The lever of our changeover switch must click into three positions: supply one, off and supply two. A sprung plunger in the lever runs over this part and drops into it at each position. One per switch, 6,000 a year.

Use the lever's pivot as datum, with angles from the line of the base. The plunger rests at 8°, 97° and 172°. Between these its tip runs 42.5 mm from the pivot, and at each rest it drops about 1.55 mm. It is 10 mm in diameter with a blunt cone sloping at 25°, and presses with 100 N at rest and 140 N when lifted.

Underneath, the bracket's cheeks reach 39 mm to each side, spreading to 43 mm near their foot, and the crank sweeps 37 mm. Outside, the lever's yoke passes at 46.5 mm, with its sides 28.6 mm apart. You stand on the bracket's face, 23.5 mm behind the pivot, held by its two M6 carriage bolts, 72 mm to each side. The grease is renewed yearly.

Between the cheeks at 39 mm and the plunger's track at 42.5 mm there is 3.5 mm for the whole part. A bent strip 3 mm thick fits, with 0.5 mm left inside. It is a half circle about the pivot, so the spring is equally compressed wherever the plunger rides between positions. Straight legs run down to two feet.

The detents are plain 8 mm holes. The cone settles on the rim after 1.55 mm, so the hole's diameter sets the depth and no shaped pocket is needed. The tip then stays 1.4 mm short of the inner face, away from the crank.

The strip is 28 mm wide and passes between the yoke's sides with 0.3 mm each side. Its feet widen round the bolts and have 7 mm square holes, which stop the carriage bolts turning.

The load is small and the bends at the feet have an 8 mm radius, so zinc-plated S235 will do. The detent holes are pierced after forming: in the flat blank, springback would shift their angles.

The part in CadQuery (millimetres):

```python
"""Arch."""

import math
import cadquery as cq

DRIVE_W, BOLT_X, BOLT_EAR, BOLT_SQUARE = 28, 72, 16, 7
ARCH_R, ARCH_T, ARCH_BEND, BASE_Y = 42.5, 3, 8, -23.5
CHEEK_Y = -3.5
DRIVER_X = 26
SLEEVE_D = 14
REST = math.degrees(math.asin((SLEEVE_D / 2 + CHEEK_Y + 0.1) / DRIVER_X))  # the lever's stop, a 14 mm sleeve 26 mm from the pivot, lies on the bracket's cheeks at both ends
SWING, OFF = 180 - 2 * REST, 75  # at OFF the blades stand midway
DETENTS, DETENT_D = (0, OFF, SWING), 8


def drive_plan(bolt_x, height):
    """A strip with a round ear and a square bolt hole at each end."""
    bolts = [(-bolt_x, 0), (bolt_x, 0)]
    ears = cq.Workplane("XZ").pushPoints(bolts).circle(BOLT_EAR).extrude(height, both=True)
    holes = cq.Workplane("XZ").pushPoints(bolts).rect(BOLT_SQUARE, BOLT_SQUARE).extrude(height, both=True)
    return (
        cq.Workplane("XZ")
        .rect(2 * bolt_x, DRIVE_W)
        .extrude(height, both=True)
        .union(ears)
        .edges("|Y")
        .filter(lambda e: abs(abs(e.Center().z) - DRIVE_W / 2) < 0.01)
        .fillet(6)
        .cut(holes)
    )


r, foot, end = ARCH_R - ARCH_T, BASE_Y + ARCH_T, BOLT_X + BOLT_EAR
bend_x, bend_y = ARCH_R + ARCH_BEND, foot + ARCH_BEND
arch = (
    cq.Workplane("XY")
    .moveTo(end + 1, foot)
    .lineTo(bend_x, foot)
    .tangentArcPoint((ARCH_R, bend_y), relative=False)
    .lineTo(ARCH_R, 0)
    .threePointArc((0, ARCH_R), (-ARCH_R, 0))
    .lineTo(-ARCH_R, bend_y)
    .tangentArcPoint((-bend_x, foot), relative=False)
    .lineTo(-end - 1, foot)
    .lineTo(-end - 1, BASE_Y)
    .lineTo(-bend_x, BASE_Y)
    .tangentArcPoint((-r, bend_y), relative=False)
    .lineTo(-r, 0)
    .threePointArc((0, r), (r, 0))
    .lineTo(r, bend_y)
    .tangentArcPoint((bend_x, BASE_Y), relative=False)
    .lineTo(end + 1, BASE_Y)
    .close()
    .extrude(BOLT_EAR + 1, both=True)
    .intersect(drive_plan(BOLT_X, ARCH_R + 1))
)

detent = cq.Workplane("YZ", origin=(ARCH_R - 2 * ARCH_T, 0, 0)).circle(DETENT_D / 2).extrude(4 * ARCH_T)
for a in DETENTS:
    arch = arch.cut(detent.rotate((0, 0, 0), (0, 0, 1), 180 - REST - a))

result = arch
```
